A double-acting air cylinder needs its barrel. The piston slides in it on two rubber U-cups and a wear ring, some 3 million times.

- Bore: 63.5 mm
- Length between the end blocks' faces: 111.1 mm
- Each block enters by a 63.4 mm spigot, 6 mm long, with an O-ring 64.5 mm across when free
- The tube is pushed over the piston at assembly; the cups' free lips measure about 64.5 mm
- Four 8 mm bolts pass outside, on a 56.5 mm square, and clamp the blocks against the tube's ends
- Pressure: 7 bar at most
- Surroundings: weld spatter and dust
- Yearly need: 2,500

Drawn 6063-T6 tube already has the round bore, so only its ends need work: it is sawn, faced to length and chamfered inside. Hard anodising then gives the soft aluminium a surface that the seals can run on.

The outside is 69.85 mm. The bolts' inner sides lie 35.95 mm from the axis, so 1 mm stays free beside each. The wall is 3.175 mm, and at 7 bar its hoop stress is 0.7 × 31.75 / 3.175 = 7 MPa, so pressure is no concern.

Both mouths open to 64.9 mm over a length of 1.2 mm. That is wider than the free lips and O-rings, so the rubber meets a slope and not a square edge. Both ends are alike, and the tube can't be fitted the wrong way round.

CAD program (CadQuery, mm):

```python
"""Tube."""

import cadquery as cq

IN = 25.4
BORE = 2.5 * IN
TUBE_D = 2.75 * IN
TUBE_LENGTH = 35 / 8 * IN
TUBE_LEAD, TUBE_LEAD_LENGTH = 0.7, 1.2  # wider than the seals' lips


def both_ends(points):
    """Corners for z above zero, completed by their mirror image."""
    return [(d, -z) for d, z in reversed(points)] + points


end = TUBE_LENGTH / 2
corners = both_ends([(BORE, end - TUBE_LEAD_LENGTH), (BORE + 2 * TUBE_LEAD, end), (TUBE_D, end)])

result = (
    cq.Workplane("XZ")
    .polyline([(d / 2, z) for d, z in corners])
    .close()
    .revolve(360, (0, 0), (0, 1))
)
```
